A drone's arm carries a tilting rotor at each end and is closed by two shell halves. This is the left half; 120 a year.

Datum: the arm's middle plane; x forward from midway between the pivots, z from the floor. Pivots are at (400, 241) and (−400, 425). A 3 mm web stands in the middle plane, and the other half meets this one there. Tubes cross at (42, 352), 22 mm, and (−110, 346), 10 mm. Leads enter from the wing between x 70 and 134, z 333 to 351. They run to both pivots, and need a deep pocket under the wing for 30 mm of slack each. The nacelles' forks leave 21.2 mm for the whole arm; keep 20 mm round each pivot free.

Each rotor lifts with up to 72 N. The leads may reach 90 °C after a hover and need some draught. Outdoors, painted white.

Heat picks the material. Leads at 90 °C come close to where ASA softens, so the half is polycarbonate, with a 1.5 mm wall. It is long, shallow and open on one side, with 3° of draft, which suits forming; 120 a year do not justify an injection mould. Forming stretches the sheet: across a beam, 41 mm of it become about 53. So 2 mm sheet is drawn into a hollow mould, which keeps the outside true and leaves about 1.5 mm on average; 1.5 mm sheet would leave 1.2 mm, and raise the beams' stress below from 8 to about 10 MPa.

The arm is 20 mm wide at its ends, to pass the forks, and up to 29 mm in the middle. There a keel about 105 mm deep stores the leads' slack. The narrow beams are the weak places: 150 mm from a pivot, 72 N makes 10.8 N m. Two halves alone, 41 mm deep there, would see about 8 MPa, and the web helps.

The router cuts a 21 mm radius round each pivot, a 64 × 18 mm window for the leads, and holes for both tubes with 0.2 mm of play. Two slots on the seam, 5 mm wide in each half, let air through: one on top of the front beam, one under the keel.

The model, in CadQuery:

```python
"""Arm half left."""

import math
import cadquery as cq

ROTOR_X = 400
FRONT_PIVOT_Z, REAR_PIVOT_Z = 241, 425
ARM_WALL = 1.5
RIM_BOND = 0.19
ARM_ROWS = (
    (-ROTOR_X, 20, 426, 452), (-370, 20, 417, 448), (-305, 20, 396, 432), (-255, 20, 378, 419), (-230, 21, 364, 413),
    (-192, 23, 332, 406), (-172, 25, 314, 403), (-148, 27, 305, 403), (-119, 28, 302, 404), (-90, 29, 300, 398),
    (-50, 29, 296, 381), (-15, 29, 293, 372), (26, 29, 289, 371), (55, 29, 278, 372), (84, 29, 267, 372),
    (113, 29, 264, 369), (159, 28, 262, 355), (188, 26, 259, 337), (211, 24, 255, 317), (231, 22, 251, 299),
    (250, 21, 247, 288), (290, 20, 238, 274), (368, 20, 221, 250), (ROTOR_X, 20, 214, 240),
)
ARM_FULLNESS, ARM_DRAFT = 3, 3
ARM_TIP_R, ARM_TIP_X = 21, 6  # each end clears its pivot
ARM_WINDOW = (102, 342, 64, 18)  # x, z, length and height of the window for the leads
ARM_VENTS, ARM_VENT_W = (((212, 314), -44, 34), ((55, 279), -23, 36)), 10  # two air slots: middle, slope and length, to which the cut adds 10; then their width over both halves
SPAR = (42, 352)
SPAR_D = 22
REAR_SPAR = (-110, 346)
REAR_SPAR_D = 10


def side_plane(y):
    """x forward and z up, at y; what is extruded from it grows toward -y."""
    return cq.Workplane("XZ", origin=(0, y, 0))


def spaced(start, end, count):
    return [start + (end - start) * k / count for k in range(count + 1)]


def pairwise(items):
    return zip(items, items[1:])


def bending(rows):
    """Second derivatives of the fair curves (natural splines) through each column of the rows."""
    steps = [b[0] - a[0] for a, b in pairwise(rows)]
    columns = []
    for c in range(1, len(rows[0])):
        rates = [(b[c] - a[c]) / h for (a, b), h in zip(pairwise(rows), steps)]
        carry, value = [0.0], [0.0]
        for (g, h), (p, q) in zip(pairwise(steps), pairwise(rates)):
            pivot = 2 * (g + h) - g * carry[-1]
            value.append((6 * (q - p) - g * value[-1]) / pivot)
            carry.append(h / pivot)
        second = [0.0]
        for k, v in zip(carry[::-1], value[::-1]):
            second.append(v - k * second[-1])
        columns.append(second[::-1])
    return columns


def row_at(rows, bends, station):
    """The sizes at a station between the rows."""
    k = min(max(sum(r[0] <= station for r in rows) - 1, 0), len(rows) - 2)
    step = rows[k + 1][0] - rows[k][0]
    b = (station - rows[k][0]) / step
    a = 1 - b
    return [a * low + b * high + ((a ** 3 - a) * m[k] + (b ** 3 - b) * m[k + 1]) * step ** 2 / 6
            for low, high, m in zip(rows[k][1:], rows[k + 1][1:], bends)]


def oval_skin(rows, fullness, draft=0.0):
    """One side of a body of oval rows (station, width, low, high), from low (u = 0) to high (u = 1)."""
    bends = bending(rows)

    def point(station, u):
        width, low, high = row_at(rows, bends, station)
        c, s = math.sin(u * math.pi), -math.cos(u * math.pi)
        r = (abs(c) ** fullness + abs(s) ** fullness) ** (-1 / fullness)
        across = width / 2 * r * c
        return complex(across, (low + high) / 2 + ((high - low) / 2 - across * math.tan(math.radians(draft))) * r * s)

    return point


ARM = oval_skin(ARM_ROWS, ARM_FULLNESS, ARM_DRAFT)


def sunk(skin, station, u, depth):
    """The point that lies a depth under a skin, in the plane of its station."""
    along = skin(station, u + 1e-4) - skin(station, u - 1e-4)
    inward = along / abs(along) * 1j
    drift = ((skin(station + 0.2, u) - skin(station - 0.2, u)) / inward).real / 0.4
    return skin(station, u) + inward * depth * math.hypot(1, drift)


def net(skin, stations, depth, start, end):
    """Rows of points on a skin, or a depth under it."""
    return [[cq.Vector(station, p.real, p.imag) for p in (sunk(skin, station, u, depth) for u in spaced(start, end, 36))]
            for station in stations]


def lofted(*nets):
    """The solid between two nets of points."""
    a, b = (cq.Face.makeSplineApprox(points, tol=0.025, minDeg=3, maxDeg=3) for points in nets)
    sides = [cq.Face.makeRuledSurface(p, q) for p, q in zip(a.Edges(), b.Edges())]
    return cq.Solid.makeSolid(cq.Shell.makeShell([a, b, *sides])).fix()


def stations(start, end, step=7):
    return spaced(start, end, max(round(abs(end - start) / step), 24))


SPAR_HOLES = [(*SPAR, SPAR_D + 0.2), (*REAR_SPAR, REAR_SPAR_D + 0.2)]
ARM_END = ROTOR_X - ARM_TIP_X


def arm_openings():
    """What is routed through both halves of an arm, seen from the side."""
    cuts = [
        side_plane(20)
        .pushPoints([(ROTOR_X, FRONT_PIVOT_Z), (-ROTOR_X, REAR_PIVOT_Z)])
        .circle(ARM_TIP_R)
        .extrude(40),
        side_plane(20)
        .pushPoints([ARM_WINDOW[:2]])
        .rect(*ARM_WINDOW[2:])
        .extrude(40)
        .edges("|Y")
        .fillet(4),
    ]
    for x, z, d in SPAR_HOLES:
        cuts.append(side_plane(20).pushPoints([(x, z)]).circle(d / 2).extrude(40))
    return cuts


def arm_vents():
    return [
        side_plane(ARM_VENT_W / 2).pushPoints([middle]).slot2D(length + 10, 12, slope).extrude(ARM_VENT_W)
        for middle, slope, length in ARM_VENTS
    ]


def make_arm_left():
    skins = [net(ARM, stations(-ARM_END, ARM_END, 5), depth, -0.04, 1.04) for depth in (0, ARM_WALL)]
    side = cq.Workplane("XY", origin=(-450, RIM_BOND / 2, 150)).box(900, 30 - RIM_BOND / 2, 350, centered=False)
    half = cq.Workplane(obj=lofted(*skins)).intersect(side)
    for cut in arm_openings() + arm_vents():
        half = half.cut(cut)
    return half


result = make_arm_left()
```
